A blade antenna is carried beside a drone's fuselage, from the root of one landing leg.

- Datum: the leg's flat upper face; x outward from the aircraft's centreline, z up from that face, in mm.
- The leg is 52 wide and flat to x 100, then bends down. It has two tapped M4 holes at x 88, 28 apart across the leg.
- The fuselage's seat covers the leg to about x 70. Its flank then rises, bulging outward, through about x 119, z 50, then x 156, z 100 and x 172, z 131.
- Antenna: 125 × 50 × 6, 40 g, with two M4 threads 28 apart, 12 from its lower end. Its lead leaves by the front edge, 7 above the lower end. It mounts on the side toward the fuselage and should lie close along the flank.
- Landing shocks, engine vibration, rain. One per aircraft.

Forty grams need little strength, so one strip of 2 mm 5052 is enough: it bends cold without cracking and stands rain. It is laser-cut with its four holes and bent once.

The foot starts at x 80, clear of the fuselage's seat, and runs to x 110. Its two 4.5 mm holes meet the leg's threads at x 88. From there the strip turns up by 61° on a 3 mm inner radius. At that angle the antenna follows the flank and stays about 3 mm clear where the gap is smallest, at the flank's bulge some 40 mm below the antenna's top.

The straight arm is 46 mm long, with its holes 34 mm up, which leaves 12 mm beyond them. The antenna's lower end then starts 22 mm above the bend, and its lead comes out forward, clear of the strip. The strip is 48 mm wide and so backs nearly the full width of the blade.

The part in CadQuery (millimetres):

```python
"""Antenna bracket."""

import math
import cadquery as cq

CLEAR = {3: 3.4, 4: 4.5, 5: 5.5, 6: 6.6}  # clearance holes by thread
BRACKET_BOLTS = (88, 28)
BRACKET_THICK, BRACKET_WIDE, BRACKET_FROM, BRACKET_BEND, BRACKET_RISE, BRACKET_ANGLE = 2, 48, 80, 110, 46, 61
BLADE_BOLT_AT = 34

BRACKET_RADIUS = 3

# Where the antenna bracket's rising arm starts, on its underside
radius = BRACKET_RADIUS + BRACKET_THICK
cos, sin = math.cos(math.radians(BRACKET_ANGLE)), math.sin(math.radians(BRACKET_ANGLE))
arm_x, arm_z = BRACKET_BEND + radius * sin, radius * (1 - cos)
bracket_arm = cq.Plane(origin=(arm_x, 0, arm_z), xDir=(cos, 0, sin), normal=(-sin, 0, cos))

bracket = (
    cq.Workplane("XZ")
    .moveTo(BRACKET_FROM, 0)
    .lineTo(BRACKET_BEND, 0)
    .tangentArcPoint((arm_x, arm_z), relative=False)
    .polarLine(BRACKET_RISE, BRACKET_ANGLE)
    .polarLine(BRACKET_THICK, BRACKET_ANGLE + 90)
    .polarLine(BRACKET_RISE, BRACKET_ANGLE + 180)
    .tangentArcPoint((BRACKET_BEND, BRACKET_THICK), relative=False)
    .lineTo(BRACKET_FROM, BRACKET_THICK)
    .close()
    .extrude(BRACKET_WIDE / 2, both=True)
)

for plane, along in ((cq.Plane.XY(), BRACKET_BOLTS[0]), (bracket_arm, BLADE_BOLT_AT)):
    bracket = bracket.cut(
        cq.Workplane(plane)
        .pushPoints([(along, way * BRACKET_BOLTS[1] / 2) for way in (-1, 1)])
        .circle(CLEAR[4] / 2)
        .extrude(3, both=True)
    )

result = bracket
```
